Under the weld of a socket-welding machine stands a die in three pieces. You have the lowest, which carries the others on a steel arm and takes the full clamp force of 3,010 N straight down.

Heights are from the top of the arm, a tube 90 mm wide. The next die piece is a ring of 72 mm outside diameter. It sits at 23 mm and has a 44 mm bore, 14.5 mm deep, by which it must be centred. A 20 mm copper stem passes down the axis and must not be squeezed. Inside the arm is a loose nut plate with four M6 threads on a 79 mm circle. Their cap screws have 10 mm heads, and are reached from above. The whole die is shifted until it is centred, then tightened. Spatter and warmth are normal. We build 60 a year.

Everything here is concentric, so it is turned from C45 bar, bored, faced to length and drilled. An oiled surface will do, since its mating faces must stay bare and true.

- The flange is 90 mm across and 7 mm thick, as wide as the arm allows.
- The body above it is 68 mm. Between body and flange edge, the 10 mm screw heads on the 79 mm circle have 0.5 mm on each side.
- The shoulder at 23 mm carries the ring. A spigot of 43.97 mm, 14 mm long, centres it and stops 0.5 mm short of the bore's floor, so the ring seats on the shoulder.
- A 22 mm bore clears the stem by 1 mm all round.

The body's section is 3,250 mm², so the clamp force gives under 1 MPa. The screw holes are 6.6 mm; the float is left to the arm's holes below.

The model, in OpenSCAD:

```openscad
// Die base.

$fn = 96;

EDGE = 0.5;  // lead-in chamfer of bores, spigots and shaft ends
SLIP = 0.03;
CLEAR_M6 = 6.6;  // ISO 273 medium

DIE_FLANGE = 90;
DIE_FLANGE_T = 7;
DIE_BODY = 68;
DIE_PCD = 79;
DIE_BASE_H = 23;
DIE_PILOT = 44;
DIE_PILOT_H = 14;
STEM_WAY = 22;

eps = 0.01;

// The turned half section, with its square edges broken.
module profile() {
    flange = DIE_FLANGE / 2;
    body = DIE_BODY / 2;
    pilot = (DIE_PILOT - SLIP) / 2;
    bore = STEM_WAY / 2;
    top = DIE_BASE_H + DIE_PILOT_H;

    polygon([
        // flange
        [flange - EDGE, 0],
        [flange, EDGE],
        [flange, DIE_FLANGE_T - EDGE],
        [flange - EDGE, DIE_FLANGE_T],
        // body
        [body, DIE_FLANGE_T],
        [body, DIE_BASE_H - EDGE],
        [body - EDGE, DIE_BASE_H],
        // pilot
        [pilot, DIE_BASE_H],
        [pilot, top - EDGE],
        [pilot - EDGE, top],
        // stem way
        [bore + EDGE, top],
        [bore, top - EDGE],
        [bore, EDGE],
        [bore + EDGE, 0]
    ]);
}

module bolt_circle(d) {
    for (k = [0:3])
        rotate([0, 0, 45 + 90 * k])
            translate([d / 2, 0, 0])
                children();
}

difference() {
    rotate_extrude() profile();

    bolt_circle(DIE_PCD)
        translate([0, 0, -eps])
            cylinder(d = CLEAR_M6, h = DIE_FLANGE_T + 2 * eps);
}
```
